In the thumb of a prosthetic hand, a gearmotor turns this screw to push a brass M4 x 0.7 nut, 8 mm long, over 8.5 mm of travel; the nut lies between 9.5 and 26 mm from the gearhead's face. Measured from the same face, the 2 mm motor shaft, with a flat 0.75 mm from its axis, ends at 4.5 mm; a 4 x 9 x 4 thrust ball bearing stands from 1.5 to 5.5 mm, a bronze washer of 4.2 mm bore lies at 7.15 mm, and a 4.1 mm bore follows up to 9 mm. The motor gives up to 83 N mm, a blow on the thumb pushes the screw back with 600 N, and none of that may reach the motor shaft.

The 600 N has to end in the thrust bearing, so I turn a 7 mm collar on the screw, from 5.5 to 7.0 mm. It stands on the bearing's race with about 23 MPa and leaves 0.15 mm to the bronze washer in front.

Behind the collar a 3.98 mm tail centres the race and takes the motor shaft in a broached D-socket. The socket is 0.02 mm larger than the shaft all round and runs 0.3 mm past its end. It turns with the shaft but slides along it, which keeps thrust out of the gearhead. The tail's wall is still 0.97 mm.

The M4 thread runs from 9 mm to the tip at 26 mm, just enough for the nut's last position. Its core of about 3.14 mm carries the 600 N at 77 MPa. Stainless 420 is turned, threaded and broached while soft, then hardened and ground, so that it wears less than the brass nut.

CAD program (CadQuery, mm):

```python
"""Thumb lead screw."""

import math
import cadquery as cq

NOSE_L = 1
SHAFT_D = 2
SHAFT_L = 3.5
SHAFT_FLAT = 0.75
END_PLAY = 0.15
SOCKET_PLAY = 0.02
WASHER_T = 0.5
COLLAR_D = 7
COLLAR_L = 1.5
BEARING_L = 4
CUP_FLOOR = 1.5
SCREW_D, SCREW_END, THUMB_SCREW_END = 4, 32.5, 26


def turned(profile):
    """A piece that is all round, from its half section (radius, z)."""
    return cq.Workplane("XZ").polyline(profile).close().revolve(360, (0, 0), (0, 1))


def collar_start(thumb):
    """A finger's screw is pulled, so its bearing lies ahead of the collar; the thumb's is pushed, and stands on the cup's floor."""
    return CUP_FLOOR + BEARING_L if thumb else NOSE_L + WASHER_T + END_PLAY


JOURNAL_D = SCREW_D - 0.02


def screw_profile(thumb):
    """From the tip back."""
    end, collar, r = THUMB_SCREW_END if thumb else SCREW_END, collar_start(thumb), JOURNAL_D / 2
    tail = [(r, collar), (r, collar_start(False))] if thumb else []
    return [(r - 0.5, end), (r, end - 0.5), (r, collar + COLLAR_L), (COLLAR_D / 2, collar + COLLAR_L), (COLLAR_D / 2, collar), *tail]


SOCKET_END, SOCKET_PILOT_END = NOSE_L + SHAFT_L + 0.3, NOSE_L + SHAFT_L + 1.5


def shaft_socket():
    """The screw is driven by the shaft's flat and floats along it, so that its collar always finds the thrust bearing."""
    r, flat = SHAFT_D / 2 + SOCKET_PLAY, SHAFT_FLAT + SOCKET_PLAY
    x = math.sqrt(r**2 - flat**2)
    return cq.Workplane("XY").moveTo(-x, flat).threePointArc((0, -r), (x, flat)).close().extrude(SOCKET_END)


thumb = True

profile = screw_profile(thumb)
pilot = turned([
    (0, 0),
    (SHAFT_FLAT, 0),
    (SHAFT_FLAT, SOCKET_PILOT_END),
    (0, SOCKET_PILOT_END + 0.6 * SHAFT_FLAT),
])
screw = (
    turned([(0, profile[0][1]), *profile, (0, profile[-1][1])])
    .cut(pilot)
    .cut(shaft_socket())
)

result = screw
```
